Customers push this lever onto a small servo's output by hand, fix it with a screw and hook a pushrod wire into it. The output is a brass spline of 25 straight-sided teeth, 4.9 mm across the tips and 4.4 mm at the roots, with lands 0.12 mm wide on the tips and 0.11 mm in the roots, that stands 3.7 mm above the case, with a 0.35 mm chamfer and an M2.5 thread 4.5 mm deep in its end. The screw is 4 mm long under a head 4.5 mm wide and 1.7 mm high. The wire needs 1 mm holes, from 6 mm or less to 13 mm or more from the axis, on either side. The servo stalls at 0.59 N m, whichever hole is used. The lever must stay on before the screw is in. One goes with each of 50,000 servos a year.

Torque at the outermost hole loads the arm most. At 15 mm, 0.59 N m is a 39 N pull, and at the hub's edge, 11.5 mm inward, it gives about 55 MPa in a section of 5.6 x 1.6 mm. Glass-filled nylon carries that, and the mould forms spline and holes at no extra work.

Two arms taper from 6.0 to 3.9 mm, as the bending falls toward the tip. Each has six holes, from 5 to 15 mm out.

The 7 mm hub has a socket 2.6 mm deep. With all teeth sharing, their flanks bear about 22 MPa at stall. The socket has the spline's own size, but every fifth groove is 0.03 mm tighter, so the horn pushes on by hand and stays. A cone at the mouth leads it on.

A web of 0.8 mm lies between socket and counterbore. The screw clamps it against the spline's end and reaches 3.2 mm into the threaded hole. The hub then clears the case by 1.1 mm.

The part in FreeCAD (millimetres):

```python
"""Horn. Hub on z = 0, arms along x."""

import math
import FreeCAD as App
import Part
from FreeCAD import Vector

SPLINE_TEETH, SPLINE_D, SPLINE_ROOT_D, SPLINE_LAND = 25, 4.9, 4.4, 0.12
THREAD_D = 2.5
HORN_REACH, HORN_TIP_W, HORN_ROOT_W, HORN_T, HORN_CORNER, HORN_BLEND = 17.0, 3.9, 6.0, 1.6, 1.5, 2.5
HORN_HUB_D, HORN_H, HORN_SOCKET, HORN_BORE_D, HORN_BORE_H = 7.0, 4.4, 2.6, 4.9, 1.0
HORN_HOLES, HORN_HOLE_D = (5, 7, 9, 11, 13, 15), 1.0
HORN_GRIP, HORN_GRIP_EVERY = 0.03, 5  # the socket has the spline's size, and every fifth groove is so much tighter


def lean(height, angle):
    return height * math.tan(math.radians(angle))


def polar(r, angle):
    return r * math.cos(angle), r * math.sin(angle)


def spline_outline(grip=0.0):
    """The corners of the spline's straight-flanked teeth; grip narrows some of them for the horn's socket."""
    step, half_land = 2 * math.pi / SPLINE_TEETH, SPLINE_LAND / SPLINE_D
    corners = []
    for k in range(SPLINE_TEETH):
        tight = grip * (k % HORN_GRIP_EVERY == 0)
        for d, angle in ((SPLINE_ROOT_D, half_land - step / 2), (SPLINE_D, -half_land), (SPLINE_D, half_land), (SPLINE_ROOT_D, step / 2 - half_land)):
            corners.append(polar(d / 2 - tight, k * step + angle))
    return corners


def arms_outline(z, inset=0.0):
    """The rounded outline of arms and hub at height z, moved inwards by inset."""
    slope = math.atan((HORN_ROOT_W - HORN_TIP_W) / 2 / HORN_REACH)
    normal = math.pi / 2 - slope  # direction square to the arm's side
    side = HORN_ROOT_W / 2 * math.cos(slope)  # distance of the side from the origin

    # Centre of the tip's corner
    corner_x = HORN_REACH - HORN_CORNER
    corner_y = (side - HORN_CORNER - corner_x * math.sin(slope)) / math.cos(slope)
    # Centre of the blend between arm and hub
    blend_r = HORN_HUB_D / 2 + HORN_BLEND
    blend_angle = normal - math.acos((side + HORN_BLEND) / blend_r)
    blend_x, blend_y = polar(blend_r, blend_angle)

    quarter = []
    for angle in (0, normal / 2, normal):
        x, y = polar(HORN_CORNER - inset, angle)
        quarter.append((corner_x + x, corner_y + y))
    for angle in (normal, (normal + blend_angle) / 2, blend_angle):
        x, y = polar(HORN_BLEND + inset, angle)
        quarter.append((blend_x - x, blend_y - y))
    # The tip and the side move inwards with their corner
    half = quarter + [(0, HORN_HUB_D / 2 - inset)] + [(-x, y) for x, y in reversed(quarter)]

    edges = []
    for s in (1, -1):
        p = [Vector(s * x, s * y, z) for x, y in half]
        p.append(Vector(-s * half[0][0], -s * half[0][1], z))
        edges += [
            Part.Arc(p[0], p[1], p[2]).toShape(),
            Part.LineSegment(p[2], p[3]).toShape(),
            Part.Arc(p[3], p[4], p[5]).toShape(),
            Part.Arc(p[5], p[6], p[7]).toShape(),
            Part.Arc(p[7], p[8], p[9]).toShape(),
            Part.LineSegment(p[9], p[10]).toShape(),
            Part.Arc(p[10], p[11], p[12]).toShape(),
            Part.LineSegment(p[12], p[13]).toShape(),
        ]
    return Part.Wire(edges)


arms = Part.makeLoft([arms_outline(HORN_H - HORN_T, lean(HORN_T, 1.5)), arms_outline(HORN_H)], True, True)
hub_h = HORN_H - HORN_T
hub_r = HORN_HUB_D / 2 - 2 * lean(HORN_T, 1.5)
hub = Part.makeCone(hub_r - lean(hub_h, 1.5), hub_r, hub_h)
horn = arms.fuse(hub).removeSplitter()

# Socket for the 25-tooth spline with its lead-in
corners = [Vector(x, y, 0) for x, y in spline_outline(HORN_GRIP)]
socket = Part.Face(Part.makePolygon(corners + corners[:1])).extrude(Vector(0, 0, HORN_SOCKET))
horn = horn.cut(socket)
horn = horn.cut(Part.makeCone(SPLINE_D / 2 + 0.1, SPLINE_ROOT_D / 2 - 0.05, 0.4))

bore = Part.makeCone(HORN_BORE_D / 2 - lean(HORN_BORE_H, 3), HORN_BORE_D / 2, HORN_BORE_H, Vector(0, 0, HORN_H - HORN_BORE_H))
horn = horn.cut(bore)
horn = horn.cut(Part.makeCylinder(THREAD_D / 2 + 0.05, HORN_H + 2, Vector(0, 0, -1)))
for x in HORN_HOLES:
    for s in (-1, 1):
        horn = horn.cut(Part.makeCylinder(HORN_HOLE_D / 2, HORN_H + 2, Vector(s * x, 0, -1)))

result = horn
Part.show(result)
```
